- Sets the tilt of a small spring-loaded lever by finger, and must keep its setting without a separate lock.
- Datum: top face of the fixed arm that it passes through, on the screw's axis.
- Arm: aluminium, 4.5 mm thick, threaded M3 right through.
- Lever: the screw's lower end presses on a flat hardened pin, 3 mm across. The end must reach from 6.1 to 8.2 mm below the datum. Over that range the pin's face tilts from 3.5° one way to 10° the other.
- Load: up to 27 N along the axis, always upward.
- The lever pivots 9.2 mm from the screw's axis.
- Above the arm, a grip may reach 8 mm from the axis.
- Handled daily and wiped with isopropanol, at 15 to 35 °C.
- We need 300 a year.

One turned piece serves as grip, thread and contact point. Free-cutting 303 stainless suits the lathe and needs no coating under fingers and isopropanol.

- **Shank, 8.7 mm:** the lowest setting needs 8.2 mm, so 0.5 mm remains under the head.
- **M3 thread, 0.5 mm pitch:** one turn tilts the lever by about 3°. The thread's slope is also about 3°, less than the friction angle of roughly 8°, so 27 N can't turn it back.
- **Domed end, 4 mm radius:** a flat end would ride on its edge as the pin tilts. The dome keeps a rounded contact up to 22°, and only 10° is needed.
- **Head, 10.2 mm across, with 32 grooves 0.3 mm deep:** turning takes about 0.2 × 27 × 3 = 16 N mm, or 16 / 5.1 = 3.1 N at the rim, which is easy for a finger.

A 2.3 mm undercut below the head lets the threading tool run out. The grip stands on an 8 mm neck.

The part in build123d (millimetres):

```python
"""Thumbscrew, z up along its axis. z = 0 is the underside of the neck, 0.5 to 2.6 mm above the arm's top face."""

from math import sqrt
from build123d import *

KNURL_DEPTH = 0.3
THUMB_D = 10.2
THUMB_H = 7.7
THUMB_CHAMFER = 0.7
THUMB_TEETH = 32
THUMB_NECK_D, THUMB_NECK_H, THUMB_L, THUMB_THREAD = 8, 1.8, 8.7, 3
THUMB_DOME, UNDERCUT_D, UNDERCUT_L = 4, 2.3, 1.1
DOME_H = THUMB_DOME - sqrt(THUMB_DOME**2 - THUMB_THREAD**2 / 4)
BASE_ON_Z = (Align.CENTER, Align.CENTER, Align.MIN)

r, tip, top = THUMB_D / 2, THUMB_THREAD / 2, THUMB_NECK_H + THUMB_H
with BuildPart() as screw:
    with BuildSketch(Plane.XZ):
        with BuildLine():
            side = Polyline((0, -THUMB_L), (0, top), (r - THUMB_CHAMFER, top), (r, top - THUMB_CHAMFER), (r, THUMB_NECK_H),
                            (THUMB_NECK_D / 2, THUMB_NECK_H), (THUMB_NECK_D / 2, 0), (UNDERCUT_D / 2, 0), (UNDERCUT_D / 2, -UNDERCUT_L),
                            (tip, -UNDERCUT_L), (tip, DOME_H - THUMB_L))
            RadiusArc(side @ 1, side @ 0, THUMB_DOME)
        make_face()
    revolve(axis=Axis.Z)
    with PolarLocations(r, THUMB_TEETH):
        Box(sqrt(2) * KNURL_DEPTH, sqrt(2) * KNURL_DEPTH, top, (0, 0, 45), BASE_ON_Z, Mode.SUBTRACT)

result = screw.part
```
